The main body of a fanless servo motor holds the stator, joins both ends and passes the heat to still air, sealed to IP65. From its front face, a flange spigot of 144.96 mm enters 13 mm; the steel stator stack, 144.2 mm across, lies from 72 to 232 mm and must stay gripped up to 125 °C against 50 Nm; at 304 mm a rear shield enters 10 mm with a 141.96 mm spigot and a loose 4 mm dowel, 71 mm above the axis and, seen from the rear, 30 mm to the right of it. Both ends take M5 screws on a 164 mm circle, 14° each side of the diagonals. M12 bolts, 107.5 mm out on the diagonals, need a 26 mm socket along the whole length, and a rating plate is riveted on top, 154 mm back, at 97 by 54 mm. All must fit a 190 mm square. Yearly need: 300.

One constant section can give socket room, screw metal and cooling surface together, so I extrude it in 6063-T6 and machine only the bore, the ends and the plate's rivet holes. It is 162 mm across four 105 mm lands. The cut-away corners leave 23.5 mm between each M12 axis and the nearest land, and the lands carry the M5 threads. Fourteen grooves, 3 mm deep, add about a tenth to the outer surface; 6 mm of wall remains over the stack.

The stator seat is bored to 144 mm, 0.2 mm under the stack. At 170 °C it opens by 0.5 mm and the stack drops in through the 145 mm front bore, down to a shoulder at 232 mm. Steel and aluminium part by 0.0016 mm per kelvin, so some grip remains at 125 °C. Both mouths open at 20° over 2.5 mm, so that the spigots' O-rings enter without being cut.

The model, in build123d:

```python
"""Housing."""

from math import cos, radians, sin, tan
from build123d import *

FLANGE_T = 22
SCREW_CIRCLE, SCREW_SPREAD = 164, 14  # a screw this many degrees to each side of a diagonal
LEAD = 1
BODY_W, LAND_W, NOTCH_R, EDGE_R = 162, 105, 10, 0.8
GROOVE_DEPTH, GROOVE_W, GROOVE_PITCH, SIDE_GROOVES = 3, 10, 16.5, 5
TOP_GROOVES = [(-25.5, 11), (-8.25, 10), (8.25, 10), (25.5, 11)]  # middle, width
HOUSING_L = 304
HOUSING_AT = FLANGE_T
FRONT_REGISTER, REAR_REGISTER = 145, 142
MOUTH_L, MOUTH_ANGLE = 2.5, 20  # ISO 3601-2 lead-in of each bore that an O-ring enters
DOWEL_X = 30
DOWEL_Y = 71
DOWEL_HOLE = 4.4
DOWEL_DEPTH = 7
PITCH = {3: 0.5, 4: 0.7, 5: 0.8}  # ISO 261 coarse threads
BODY_THREAD = 15
STATOR_D = 144
SHEET, SHEETS, STACK_AT = 0.5, 320, 94
STACK_L = SHEET * SHEETS
UNDERCUT_W, UNDERCUT_DEPTH = 2.5, 0.3  # DIN 509 E
PLATE_AT = 176
RIVET_X = 97
RIVET_Y = 54
RIVET_HOLE = 2.45
RIVET_DEPTH = 6


def polar(radius, angle):
    return radius * cos(radians(angle)), radius * sin(radians(angle))


BODY_SCREWS = [polar(SCREW_CIRCLE / 2, corner + side * SCREW_SPREAD) for corner in range(45, 360, 90) for side in (-1, 1)]
RIVETS = [(i * RIVET_X / 2, j * RIVET_Y / 2) for i, j in ((1, 1), (-1, 1), (-1, -1), (1, -1))]
HIGH = (Align.CENTER, Align.CENTER, Align.MAX)


def rounded(corners, plane=Plane.XY):
    """A closed outline through corners (u, v) or (u, v, radius)."""
    with BuildSketch(plane) as outline:
        Polygon(*[c[:2] for c in corners], align=None)
        for radius in sorted({c[2] for c in corners if len(c) > 2}):
            spots = [Vector(c[:2]) for c in corners if c[2:] == (radius,)]
            fillet([v for v in outline.vertices() if any((Vector(v) - s).length < 1e-6 for s in spots)], radius)
    return outline.sketch


def half_section(corners):
    """The outline (radius, z) of a piece that is revolved about z."""
    return rounded(corners, Plane.XZ)


def profile(top=(), sides=(), bottom=()):
    """Corners of the body's section, anticlockwise; each land takes its grooves as (middle, width)."""
    out, land, floor = BODY_W / 2, LAND_W / 2, BODY_W / 2 - GROOVE_DEPTH
    corners = []
    for quarter, grooves in enumerate((sides, top, sides, bottom)):
        face = [(out, -land, EDGE_R)]
        for middle, width in grooves:
            a, b = middle - width / 2, middle + width / 2
            face += [(out, a, EDGE_R), (floor, a, EDGE_R), (floor, b, EDGE_R), (out, b, EDGE_R)]
        face += [(out, land, EDGE_R), (land, land, NOTCH_R)]
        for _ in range(quarter):
            face = [(-y, x, r) for x, y, r in face]
        corners += face
    return corners


SIDES = [((k - (SIDE_GROOVES - 1) / 2) * GROOVE_PITCH, GROOVE_W) for k in range(SIDE_GROOVES)]
HOUSING_PROFILE = profile(top=TOP_GROOVES, sides=SIDES)  # plain underside


def mouth(register, face, way):
    """Corners (radius, z) of a bore's lead-in, from its face inward."""
    return [(register / 2 + MOUTH_L * tan(radians(MOUTH_ANGLE)), face), (register / 2, face + way * MOUTH_L)]


def tap_drill_depth(size, depth):
    return depth + 3 * PITCH[size]


def tapped(size, depth):
    """A blind metric thread, down from each of the current locations."""
    Cylinder(size / 2, depth, align=HIGH, mode=Mode.SUBTRACT)
    Cylinder((size - PITCH[size]) / 2, tap_drill_depth(size, depth), align=HIGH, mode=Mode.SUBTRACT)


def top_land(z):
    """The top land, z behind a piece's front face."""
    return Plane((0, BODY_W / 2, z), x_dir=(-1, 0, 0), z_dir=(0, 1, 0))


FRONT_FACE = Plane((0, 0, 0), x_dir=(1, 0, 0), z_dir=(0, 0, -1))
SEAT_FROM, SHOULDER = STACK_AT - HOUSING_AT - LEAD, STACK_AT - HOUSING_AT + STACK_L
STATOR_SEAT = [(FRONT_REGISTER / 2, SEAT_FROM - 2 * LEAD), (STATOR_D / 2, SEAT_FROM), (STATOR_D / 2, SHOULDER), (REAR_REGISTER / 2, SHOULDER)]

with BuildPart() as housing:
    extrude(rounded(HOUSING_PROFILE), HOUSING_L)
    revolve(half_section([(0, 0), *mouth(FRONT_REGISTER, 0, 1), *STATOR_SEAT, *mouth(REAR_REGISTER, HOUSING_L, -1)[::-1], (0, HOUSING_L)]), Axis.Z, mode=Mode.SUBTRACT)
    with Locations((0, 0, SHOULDER)):
        Cylinder(STATOR_D / 2 + UNDERCUT_DEPTH, UNDERCUT_W, align=HIGH, mode=Mode.SUBTRACT)
    with Locations(FRONT_FACE, Plane.XY.offset(HOUSING_L)), Locations(*BODY_SCREWS):
        tapped(5, BODY_THREAD)
    with Locations(top_land(PLATE_AT - HOUSING_AT)), Locations(*RIVETS):
        Hole(RIVET_HOLE / 2, RIVET_DEPTH)
    with Locations((DOWEL_X, DOWEL_Y, HOUSING_L)):
        Cylinder(DOWEL_HOLE / 2, DOWEL_DEPTH, align=HIGH, mode=Mode.SUBTRACT)

result = housing.part
```
